- This part insulates one stator tooth of a 200 V motor and carries its coil; it also holds up a connection board.
- Datum: tooth centre line, measured from the motor axis, and the middle of the 100 mm long iron stack.
- Tooth: 15 wide. Free length between its shoe and the outer iron ring: radius 57.6 to 69.5. The part slides on from outside.
- Neighbouring coils begin beyond a 0.5 mm separator, 15 degrees to each side.
- Coil: 23 turns of 1.6 mm wire, its first layer centred 9.3 from the tooth's middle, turning round the stack's ends in half circles.
- Board: 2 thick, resting 68 behind the stack's middle, with a 2.4 hole at radius 59 to hold it by.
- Room in front: 76 from the stack's middle.
- Coils run up to 150 C and are varnished.
- 60,000 a year.

The wall has to insulate at 150 C yet pass the coil's heat into the tooth, so it is 0.8 mm of PPS-GF40, injection moulded. One piece closed all round the tooth leaves no joint for a wire to reach iron through.

The passage is 15.2 wide at its middle, 0.1 clear each side, and opens by 0.5 degrees both ways because the mould's halves part along the tooth. Length is 11.7 in the 11.9 available.

Arched ends give the wire its half circles and keep it off the stack's corners. They are hollow underneath, which keeps the wall even.

The flanges are 30 wide at the inside and 35.7 at the outside, following the slot as it widens; the inner one stops 0.2 short of the separator. They taper to 9 over the coil's ends. A rib carries a 2.2 peg through the board, staked to a 3.6 head.

The part in CadQuery (millimetres):

```python
"""Bobbin."""

import math
import cadquery as cq

SHEET = 0.5
SHEETS = 200
STACK_L = SHEET * SHEETS
TOOTH_W = 15
TIP_BACK = 57.6
SLOT_FLOOR = 69.5
BOBBIN_WALL, BOBBIN_H, BOBBIN_PLAY, BOBBIN_END_PLAY, BOBBIN_DRAFT = 0.8, 18, 0.1, 0.2, 0.5
BOBBIN_FLANGES, BOBBIN_TOP_W = (30, 35.7), 9  # inner and outer: they cover the iron up to the separators
BOBBIN_HALF, BOBBIN_SEAT = (SLOT_FLOOR - TIP_BACK) / 2 - BOBBIN_PLAY, STACK_L / 2 + BOBBIN_END_PLAY
PEG_D = 2.2
PEG_HEAD = (3.6, 0.8)
PEG_RIB = 2.6
PEG_X = PEG_RIB / 2 - BOBBIN_HALF
RING_BOARD_T = 2


def lean(height, angle):
    return height * math.tan(math.radians(angle))


def bobbin_flange(width):
    """Full width along the slots, and tapered over the coil's ends."""
    top = STACK_L / 2 + BOBBIN_H
    shoulder = top - (width - BOBBIN_TOP_W) / 2
    return [(i * y, i * z) for i in (1, -1) for y, z in ((width / 2, -shoulder), (width / 2, shoulder), (BOBBIN_TOP_W / 2, top), (-BOBBIN_TOP_W / 2, top))]


def arch(plane, end, grow):
    """The outline of the hollow under one arch, grown all round."""
    radius = TOOTH_W / 2 + BOBBIN_PLAY + grow
    rise = BOBBIN_WALL + 0.2 - grow
    half = math.sqrt(radius**2 - rise**2)
    return (
        plane.moveTo(-half, end * (BOBBIN_SEAT + rise))
        .threePointArc((0, end * (BOBBIN_SEAT + radius)), (half, end * (BOBBIN_SEAT + rise)))
        .close()
    )


def bobbin_body():
    """One piece, closed all round its tooth; x runs outward along the tooth, with x = 0 at 63.55 from the motor axis, and z runs to the rear from the middle of the stack."""
    top, edge, passage = STACK_L / 2 + BOBBIN_H, BOBBIN_FLANGES[1] / 2 + 1, TOOTH_W + 2 * BOBBIN_PLAY
    draft = lean(BOBBIN_HALF, BOBBIN_DRAFT)
    barrel, room = passage + 2 * (BOBBIN_WALL + draft), BOBBIN_HALF - BOBBIN_WALL
    middle = room - lean(BOBBIN_FLANGES[1] / 2, BOBBIN_DRAFT)

    inner, outer = (
        cq.Workplane("YZ").polyline(bobbin_flange(width)).close().extrude(way * BOBBIN_HALF)
        for way, width in zip((-1, 1), BOBBIN_FLANGES)
    )
    winding = (
        cq.Workplane("XY")
        .polyline([(middle, 0), (room, edge), (-room, edge), (-middle, 0), (-room, -edge), (room, -edge)])
        .close()
        .extrude(top, both=True)
    )
    core = cq.Workplane("YZ").slot2D(2 * BOBBIN_SEAT + barrel, barrel, 90).extrude(BOBBIN_HALF, both=True)

    # a rib beside the start lead carries the peg
    rib = (
        cq.Workplane("XY", origin=(0, 0, BOBBIN_SEAT))
        .polyline([
            (-BOBBIN_HALF, -PEG_RIB / 2 - 0.3),
            (PEG_RIB - BOBBIN_HALF, -PEG_RIB / 2),
            (PEG_RIB - BOBBIN_HALF, PEG_RIB / 2),
            (-BOBBIN_HALF, PEG_RIB / 2 + 0.3),
        ])
        .close()
        .extrude(top - BOBBIN_SEAT)
    )
    peg = cq.Workplane("XY", origin=(PEG_X, 0, top)).circle(PEG_D / 2).extrude(RING_BOARD_T)
    body = inner.union(outer).cut(winding).union(core).union(rib).union(peg)

    # the tooth's passage, and the hollows under the arches
    for way in (1, -1):
        body = body.cut(
            cq.Workplane("YZ")
            .rect(passage, 2 * BOBBIN_SEAT)
            .workplane(offset=way * BOBBIN_HALF)
            .rect(passage + 2 * draft, 2 * (BOBBIN_SEAT + draft))
            .loft()
        )
        for end in (1, -1):
            start = arch(cq.Workplane("YZ"), end, 0)
            body = body.cut(arch(start.workplane(offset=way * BOBBIN_HALF), end, draft).loft())
    return body


head = STACK_L / 2 + BOBBIN_H + RING_BOARD_T
result = bobbin_body().union(
    cq.Workplane("XY", origin=(PEG_X, 0, head)).circle(PEG_HEAD[0] / 2).extrude(PEG_HEAD[1])
)
```
